A hired robot arm stands on this plate, and the plate is anchored to the customer's concrete. The arm goes from site to site, so it must bolt to the plate from above.

The arm's foot is 548 mm square and 40 thick, with eight holes for M20 x 65 screws, whose heads sink 2 mm into it, at (±242, ±186) and (±186, ±242) from the slewing axis. A connector box, 312 wide, reaches 515 behind the axis at floor level. The floor takes M20 chemical anchors, which must stay in reach of a spanner with the arm in place. Everything has to fit within 1,000 x 1,000 mm.

The arm weighs about 1.25 t and tilts the plate with up to 20 kN m in any direction. People walk past it, and coolant runs over it. We need 500 a year.

A flat plate does the job: 850 x 740 x 30 in S235, cut by plasma, drilled and tapped in a jig, and painted.

The eight M20 holes are tapped right through, so the arm's screws find 27 mm of thread, 1.35 diameters, and no nuts are needed below.

Four 22 mm anchor holes stand outside the foot, at 282 ahead, 490 behind and 332 to each side. That keeps them clear of foot and connector box. Tilting sideways pulls two anchors with 20 / (2 x 0.664) = 15 kN each.

The thickness follows from tilting forward. The two rear anchors then hold 26 kN together, 248 mm behind the nearest foot screws. Over 740 mm of width that bends the plate with 26,000 x 248 / (740 x 30² / 6) = 58 MPa, a quarter of yield.

The corners are rounded to 15 and the top edge is chamfered 1 mm, for shins and hands.

The model, in FreeCAD:

```python
"""Floor plate."""

import FreeCAD as App
import Part
from FreeCAD import Vector

CLEARANCE = {3: 3.4, 4: 4.5, 5: 5.5, 6: 6.6, 8: 9, 10: 11, 12: 13.5, 16: 17.5, 20: 22}


def grid(xs, ys):
    return [(x, y) for x in xs for y in ys]


PLATE_T = 30
EDGE_BREAK = 1  # on the plate's top edge, which a hand meets
PLATE_X, PLATE_Y, PLATE_CORNER = (-530, 320), 370, 15
ANCHOR_SPOTS = grid((-490, 282), (-332, 332))
FOOT_SPOTS = [(sx * x, sy * y) for x, y in ((242, 186), (186, 242)) for sx in (1, -1) for sy in (1, -1)]
PLATE_HOLES = [(20, FOOT_SPOTS), (CLEARANCE[20], ANCHOR_SPOTS)]  # diameter, spots; the M20 threads are at full diameter


def drilled(patterns):
    """Cylinders that go right through the plate."""
    return [
        Part.makeCylinder(d / 2, PLATE_T + 2, Vector(x, y, -PLATE_T - 1))
        for d, spots in patterns
        for x, y in spots
    ]


plate = Part.makeBox(PLATE_X[1] - PLATE_X[0], 2 * PLATE_Y, PLATE_T, Vector(PLATE_X[0], -PLATE_Y, -PLATE_T))
corners = [e for e in plate.Edges if abs(e.CenterOfMass.z + PLATE_T / 2) < 1e-3]
plate = plate.makeFillet(PLATE_CORNER, corners)
top_edges = [e for e in plate.Edges if abs(e.CenterOfMass.z) < 1e-3]
plate = plate.makeChamfer(EDGE_BREAK, top_edges)
plate = plate.cut(drilled(PLATE_HOLES))

result = plate
Part.show(result)
```
